Four ground augers of about 10 kg each ride upright on a drill's front tray, each in a welded tube 114.3 mm across, and they need something to stand on. Coordinates are from the machine's centre plane and from a line 4 mm behind the tray's front edge. The tubes are centred at (388, 330), (388, 446), (287, 388) and (287, 504). Support comes from three 20 mm posts, tapped M10, at (438, 275), (440, 388) and (300, 300). Each auger rests on a blunt 12 mm tip in the middle of its tube. Stay within 500 mm of the centre plane. Wet soil comes in with the augers, the machine jolts over kerbs, and we build 60 a year.

The load's centre lies at about (337, 417), some 79 mm outside the line between the two rear posts, so the floor wants to tip backward. With roughly 530 N of augers and tubes, the front post's bolt is pulled with about 0.45 kN at rest. An M10 has ample reserve for jolts, so three posts are enough.

I use 8 mm S355 plate, laser-cut. It is stiff enough to overhang the posts, takes the tubes' welds and survives steel tips dropped on it. The outline follows the tube cluster with rounded corners and ends 451 mm from the centre plane, 6 mm outside the outer tubes.

The three bolt holes are 11 mm. Each tube has a 20 mm drain, set 25 mm off its centre: the auger's tip then stands on solid plate while water and mud run out beside it.

CAD program (build123d, mm):

```python
"""Auger floor."""

import math
from build123d import *

UP = Vector(0, 0, 1)
CLEAR = {3: 3.4, 4: 4.5, 6: 6.6, 8: 9, 10: 11, 12: 13.5, 16: 17.5}  # clearance holes for metric screws, by size
HALF_WIDTH = 450
AUGERS = [(388, 330), (388, 446), (287, 388), (287, 504)]
RACK_FLOOR_T = 8
AUGER_POSTS = [(438, 275), (440, 388), (300, 300)]


def spot(place, x=0, y=0, z=0):
    return (place * Pos(x, y, z)).position


def heading(place, way):
    return spot(place, *way) - place.position


def outline(*corners):
    """A face through corners (x, y) or (x, y, radius)."""
    if sum(a[0] * b[1] - a[1] * b[0] for a, b in zip(corners, corners[1:] + corners[:1])) < 0:
        corners = corners[::-1]
    points, turns = [Vector(*c[:2]) for c in corners], []
    for k, (corner, p) in enumerate(zip(corners, points)):
        r = corner[2] if len(corner) > 2 else 0
        a, b = (points[k - 1] - p).normalized(), (points[(k + 1) % len(points)] - p).normalized()
        half = math.radians(a.get_angle(b)) / 2
        reach = r / math.tan(half)
        turns.append((p + a * reach, p + (a + b).normalized() * (r / math.sin(half) - r), p + b * reach) if r else (p,))
    edges = []
    for turn, following in zip(turns, turns[1:] + turns[:1]):
        if len(turn) == 3:
            edges.append(Edge.make_three_point_arc(*turn))
        if (following[0] - turn[-1]).length > 1e-6:
            edges.append(Edge.make_line(turn[-1], following[0]))
    return Face(Wire(edges))


def pad(face, length, on=Location(), mode=Mode.ADD):
    """Extrudes a sketch that lies on a place."""
    extrude(on * face, amount=length, dir=heading(on, UP), mode=mode)


def holes(d, *places, depth=None):
    with Locations(*places):
        Hole(d / 2, depth)


with BuildPart() as p:
    pad(outline((HALF_WIDTH + 1, 258, 12), (HALF_WIDTH + 1, 515, 50), (300, 585, 50), (222, 545, 40), (222, 345, 40), (290, 275, 20), (350, 258, 20)), RACK_FLOOR_T)
    holes(CLEAR[10], *AUGER_POSTS)
    holes(20, *[(x + 25, y) for x, y in AUGERS])  # drains

result = p.part
```
